We need a holder for the battery under the belly of a walking beach robot. The robot also sits on it, and slumps onto it from up to 115 mm when power is cut; allow 40 N at rest.

Datum: the belly plate's underside, on the centreline, at the pack's front face; y runs rearward.
- Pack: 34 wide, 112 long, 23 high. It slides out forward, without tools. Its leads leave the front face.
- A foam pad under the belly, y 40 to 90, is 3 mm thick when it presses on the pack.
- A pull ribbon, 20 wide and 0.4 thick, is stuck under the pack's first 70 mm.
- A 10 mm hook-and-loop strap in two looped halves closes across the front.
- The belly has M3 threads at x ±24, y 27 and 89.
- The belly has windows above the tray, at x 11 to 25, y 35 to 81, and at x -50 to 50, y 106 to 154. A closed box stands on the rear one.
- A tail skid reaches 28 mm below the belly; the robot must sit level.

Dry sand gets everywhere. Two a year.

The skid fixes the depth at 28 mm, which the stack just fills: 23 of pack, 3 of foam and a 2 mm floor. For two a year I print it in PETG, standing on its sole.

The channel is 35 mm wide, 0.5 mm clear on each side of the pack. A groove 0.6 mm deep takes the ribbon, so that the pack lies flat on the floor. At the front the tray opens into a 56 mm wide mouth with two 4 mm posts, one for each strap loop, and room for fingers.

The sides are hollowed from above where no screw passes, leaving full-height columns round the four long M3 screws. These take the weight straight to the belly. Their heads are countersunk and lie 1.6 mm deep, so they don't drag. The nose slopes at 45° and the lower edges are chamfered, to ride over sand rather than dig in. Two 5 mm holes at the back let sand and water out of the channel while the pack is out; once in, it covers them.

Sand also falls through the belly's front window into the long hollow at x 24. Without an outlet it would stay: the hollow holds 13 cm³, about 20 g. The rear window is roofed by the box, but sand thrown up behind the tray can get over its rear wall into the two short hollows. So these three have 5 mm holes through their 3 mm floors: the long one at y 38, 58 and 78, as a single hole would leave over a quarter of the sand banked up at its ends, and the short ones at y 103. The long hollow at x -24 is shut by the belly and needs none.

CAD program (CadQuery, mm):

```python
"""Battery tray. A skid under the belly, open at the front for the pack; z = 0 is its sole.

The belly's underside is at z = 28, and the pack's front face at y = -160.
"""

import cadquery as cq

M3_CLEAR = 3.4
BATTERY_SIZE = (34, 112, 23)
BATTERY_Y = -104
BATTERY_FRONT = BATTERY_Y - BATTERY_SIZE[1] / 2
TRAY_W, TRAY_FRONT, TRAY_BACK, TRAY_WALL, TRAY_NOSE = 62, -171, -45, 2, 8
TRAY_MOUTH, TRAY_DRAIN_D = (56, 23, 4), 5  # room for the strap: width, depth, its floor
STRAP_T = 1.2
STRAP_POST_X = 23
STRAP_POST_D = 4
STRAP_POSTS = [(s * STRAP_POST_X, BATTERY_FRONT - STRAP_T - STRAP_POST_D / 2) for s in (1, -1)]
FOAM_GAP = 3
PULL_W = 20
PULL_T = 0.4
PULL_STUCK = 70
TRAY_H = BATTERY_SIZE[2] + FOAM_GAP + TRAY_WALL
TRAY_SCREWS = [(x, y) for x in (-24, 24) for y in (-133, -71)]
TRAY_SCREW_SINK = 1.6

length, middle, end = TRAY_BACK - TRAY_FRONT, (TRAY_BACK + TRAY_FRONT) / 2, BATTERY_FRONT + BATTERY_SIZE[1]
(x, front), (_, back) = TRAY_SCREWS[-2:]

tray = (
    cq.Workplane("XY", origin=(0, middle, 0))
    .rect(TRAY_W, length)
    .extrude(TRAY_H)
    .edges("|Z")
    .fillet(6)
    .faces("<Z")
    .edges()
    .chamfer(3)
)

nose = (  # sloped nose
    cq.Workplane("YZ")
    .polyline([(TRAY_FRONT, 0), (TRAY_FRONT + TRAY_NOSE, 0), (TRAY_FRONT, TRAY_NOSE)])
    .close()
    .extrude(TRAY_W, both=True)
)
tray = tray.cut(nose)

channel = cq.Workplane("XY", origin=(0, end - length, TRAY_WALL)).box(  # the pack's channel
    BATTERY_SIZE[0] + 1, length, TRAY_H, centered=(True, False, False)
)
groove = cq.Workplane(  # a groove for its ribbon
    "XY", origin=(0, BATTERY_FRONT + PULL_STUCK + 4 - length, TRAY_WALL - PULL_T - 0.2)
).box(PULL_W + 2, length, TRAY_H, centered=(True, False, False))
tray = tray.cut(channel).cut(groove)

# the mouth leaves two posts for the strap
posts = (
    cq.Workplane("XY", origin=(0, 0, TRAY_MOUTH[2]))
    .pushPoints(STRAP_POSTS)
    .circle(STRAP_POST_D / 2)
    .extrude(TRAY_H)
)
mouth = (
    cq.Workplane("XY", origin=(0, TRAY_FRONT, TRAY_MOUTH[2]))
    .rect(TRAY_MOUTH[0], 2 * TRAY_MOUTH[1])
    .extrude(TRAY_H)
    .edges("|Z")
    .fillet(3)
    .cut(posts)
)
tray = tray.cut(mouth)

for y0, y1 in ((front + 5, back - 5), (back + 5, end)):
    hollows = (
        cq.Workplane("XY", origin=(0, (y0 + y1) / 2, TRAY_WALL + 1))
        .pushPoints([(s * x, 0) for s in (1, -1)])
        .rect(10, y1 - y0)
        .extrude(TRAY_H)
        .edges("|Z")
        .fillet(3)
    )
    tray = tray.cut(hollows)

drains = [
    (10, end - 6), (-10, end - 6),  # drains of the channel,
    *[(x, (front + back) / 2 + k * 20) for k in (-1, 0, 1)],  # of the long hollow under the belly's window
    *[(s * x, (back + 5 + end) / 2) for s in (1, -1)],  # and of the short hollows
]
tray = tray.cut(cq.Workplane("XY").pushPoints(drains).circle(TRAY_DRAIN_D / 2).extrude(TRAY_H))

# "YX" looks down from the sole, so its points are (y, x) and its holes go up
screws = [(sy, sx) for sx, sy in TRAY_SCREWS]
tray = (
    tray.cut(cq.Workplane("XY").pushPoints(TRAY_SCREWS).circle(3.4).extrude(TRAY_SCREW_SINK))
    .copyWorkplane(cq.Workplane("YX", origin=(0, 0, TRAY_SCREW_SINK)))
    .pushPoints(screws)
    .cskHole(M3_CLEAR, 2 * 3.4, 90)
)

result = tray
```
